A bird-processing head needs to move up and down behind a truck, over at least 250 mm in steps of 120 mm or less. This upright carries it. It slides in a sleeve with a 41.3 mm square bore, 203 mm long and open at both ends, and hangs on a 15.9 mm pin that crosses the sleeve sideways 62 mm above its bottom.

A bolted plate is welded on top. At the lowest setting its underside must stay 40 mm above the sleeve, for nuts and fingers; at the highest, at least 180 mm of post must remain in the sleeve. Bending at the sleeve's mouth reaches 290 N·m, margin included. Both sliding faces get 0.08 mm of coating, and it stands in the weather. Yearly need: 400.

Stock 40 mm square tube in mild steel S235 slides in the bore with about 1 mm of play after both coats, and its shape stops the head turning. With a 3 mm wall the section modulus is about 4,860 mm³, so 290 N·m gives 60 MPa.

The first hole is 60 mm above the foot, which keeps 201 mm in the sleeve at the top setting. Further holes follow every 101.6 mm, so four settings span 305 mm. At 555 mm long, the post holds the plate 49 mm above the sleeve at the lowest of them. There is a fifth hole, but the plate lands on the sleeve before it reaches the pin.

The holes are 17 mm, drilled through both walls and chamfered to 20 mm. Powder coat goes on after the plate is welded.

The model, in FreeCAD:

```python
"""Post."""

import FreeCAD as App
import Part
from FreeCAD import Vector

HITCH_HOLE, HITCH_CSK = 17, 20
POST_W, POST_R, POST_PITCH = 40, 4, 101.6
POST_WALL, POST_L, POST_FOOT, POST_HOLES = 3, 555, 60, 5
POST_HOLES_AT = [POST_FOOT + i * POST_PITCH for i in range(POST_HOLES)]
width = POST_W
wall = POST_WALL
radius = POST_R
length = POST_L
holes_at = POST_HOLES_AT


def rounded_bar(side, corner):
    bar = Part.makeBox(side, side, length, Vector(-side / 2, -side / 2, 0))
    upright = [e for e in bar.Edges if abs(e.tangentAt(e.FirstParameter).z) > 0.99]
    return bar.makeFillet(corner, upright)


bore = rounded_bar(width - 2 * wall, radius - wall)
tube = rounded_bar(width, radius).cut(bore)

holes = []
for z in holes_at:
    back = Vector(0, width / 2, z)
    front = Vector(0, -width / 2, z)
    holes.append(Part.makeCylinder(HITCH_HOLE / 2, width, front, Vector(0, 1, 0)))
    # 90 degree countersinks, as deep as their radius
    holes.append(Part.makeCone(HITCH_CSK / 2, 0, HITCH_CSK / 2, back, Vector(0, -1, 0)))
    holes.append(Part.makeCone(HITCH_CSK / 2, 0, HITCH_CSK / 2, front, Vector(0, 1, 0)))
tube = tube.cut(holes)

result = tube
Part.show(result)
```
